- One spring that keeps all three pawls of a bicycle freehub pressed outward into a toothed ring.
- Datum: the hub's axis, in the plane through the middle of the pawls.
- Pawl pivots: 12.5 mm radius, at 0, 120 and 240°. Each pawl has a 1 mm wide slot whose floor reaches 13.25 mm radius just behind the pivot. Pressing inward there lifts the tip.
- Carrier: 30.4 mm across, with a groove 1 mm wide and 24 mm across at its floor. A 1.5 mm radial hole at 183° leads from the floor to an 18.5 mm bore, where a spacer runs.
- Each passing tooth lifts the slot floors by a few tenths of a millimetre.
- The spring must not creep round until its ends reach a pawl.
- It is opened over the pawls at assembly.
- 100,000 a year, in grease.

A single open hoop of 0.7 mm spring wire serves all three pawls. It is made in one pass on a wire former, in one plane, and wound smaller than it sits so that it squeezes. A hoop wound to the size at which it sits would only touch the pawls, and not press on them at all. So it is wound to 12.4 mm mean radius, where the same wire covers 350°, and fitting opens it by 30°. The model shows it as wound.

The wire leaves 0.15 mm each side in the slots and the groove. Once fitted, the hoop has a mean radius of 13.6 mm, which puts its inside on the pawls' slot floors at 13.25 mm. The groove floor is at 12 mm, so the hoop bears on the pawls alone. Its outside, at 13.95 mm, stays below the carrier's surface with room to lift.

One end turns inward over a 1.1 mm bend into a tang. Once fitted, the tang reaches in to 10.65 mm radius, well into the hole but 1.4 mm short of the bore. The squeeze draws this end inward, but the groove floor is 1.25 mm away, and even there the tang would stay out of the bore. It stops the hoop creeping. The fitted hoop covers 320°, so its gap lies beside the tang, between two pawls.

The model, in CadQuery:

```python
"""Pawl spring, as wound: fitting opens it. The tang lies along +X, which is at 183° in the carrier."""

from math import asin, cos, radians, sin, sqrt
import cadquery as cq

WIRE_D = 0.7
FITTED_R = 13.6  # on the pawls
FITTED_ARC = 320
PRELOAD = 30  # degrees by which fitting opens the hoop
SPRING_ARC = FITTED_ARC + PRELOAD
SPRING_R = FITTED_R * FITTED_ARC / SPRING_ARC  # the same length of wire, wound smaller
TANG_L = 1.8
TANG_BEND_R = 1.1
TANG_BEND = asin(TANG_BEND_R / (SPRING_R - TANG_BEND_R))  # where the bend meets the spring
TANG_TIP_R = sqrt((SPRING_R - TANG_BEND_R) ** 2 - TANG_BEND_R ** 2) - TANG_L


def on_spring(arc):
    """Point on the spring's centreline, arc degrees past the bend."""
    angle = TANG_BEND + radians(arc)
    return (SPRING_R * cos(angle), SPRING_R * sin(angle))


path = (
    cq.Workplane("XY")
    .moveTo(TANG_TIP_R, 0)
    .lineTo(TANG_TIP_R + TANG_L, 0)
    .tangentArcPoint(on_spring(0), relative=False)
    .threePointArc(on_spring(SPRING_ARC / 2), on_spring(SPRING_ARC))
    .wire()
)

spring = (
    cq.Workplane("YZ", origin=(TANG_TIP_R, 0, 0))
    .circle(WIRE_D / 2)
    .sweep(path)
)

result = spring
```
